Cables rise through the middle of a greased gear drive, and this part keeps the grease off them. It hangs from a machined top face, the datum, which has a bore of Ø92 H7, 38 mm deep, and four M5 threads on a Ø105 circle.

From 52 to 64 mm below the datum a rotary shaft seal for a 90 mm shaft turns round the part at up to 900 rpm. From 69 to 257 mm below, a sleeve with a Ø96 bore turns round it without touching. The cable bundle measures 79 mm across and must not be cut by any edge. The part goes in from above, through the seal. 300 a year.

The seal fixes the outside at Ø90 and the bundle needs a bore of 80 mm, which leaves a 5 mm wall. I turn it from hollow C45 bar and grind the outside where the seal runs; the lip sees π × 0.09 × 15 = 4.2 m/s. Above 4 m/s seal makers ask for a shaft of 55 HRC, and C45 as turned has only about 20 HRC: the lip would wear a groove in it and let the grease past. So the outside must be induction-hardened to at least 55 HRC from 48 to 68 mm below the datum before it is ground.

A flange of Ø118 × 8 mm takes the four screws. Below it a seat of Ø91.96 centres the pipe in its bore over 37 mm, so the free end stays clear of the turning sleeve, with 3 mm all round.

The pipe ends 262 mm below the datum, 5 mm past the sleeve. Its lower end tapers to Ø85 over 7 mm, so it enters the seal without turning the lip over. The bore has a 3 mm chamfer at the top, where the cables bend away, and 1.5 mm at the bottom.

The part in CadQuery (millimetres):

```python
"""Cable pipe."""

import cadquery as cq

SLIP = 0.04  # a shaft or spigot under its hole
THREADS = {5: (0.8, 5.5, 10, 8.5, 4)}
GEAR_ROOM_Z = 424
MOTOR_1_Z = 462
PIPE_D, PIPE_BORE, PIPE_LENGTH, PIPE_FLANGE, PIPE_SEAT, PIPE_SCREWS = 90, 80, 270, (118, 8), 92, (105, 4, 5)

PIPE_SEAT_DEPTH = MOTOR_1_Z - GEAR_ROOM_Z

bore_r, pipe_r, seat_r = PIPE_BORE / 2, PIPE_D / 2, (PIPE_SEAT - SLIP) / 2
flange_r, top = PIPE_FLANGE[0] / 2, PIPE_FLANGE[1]
bottom = top - PIPE_LENGTH
pitch_d, count, size = PIPE_SCREWS

pipe = (
    cq.Workplane("XZ")
    .polyline([
        (bore_r, top - 3), (bore_r + 3, top),
        (flange_r - 1, top), (flange_r, top - 1),
        (flange_r, 0.5), (flange_r - 0.5, 0),
        (seat_r, 0), (seat_r, 1 - PIPE_SEAT_DEPTH), (pipe_r, -PIPE_SEAT_DEPTH),
        (pipe_r, bottom + 7), (pipe_r - 2.5, bottom),
        (bore_r + 1.5, bottom), (bore_r, bottom + 1.5),
    ])
    .close()
    .revolve(360, (0, 0), (0, 1))
    .faces(">Z").workplane(origin=(0, 0, 0))
    .polarArray(pitch_d / 2, 180 / count, 360, count)
    .hole(THREADS[size][1])
)

result = pipe
```
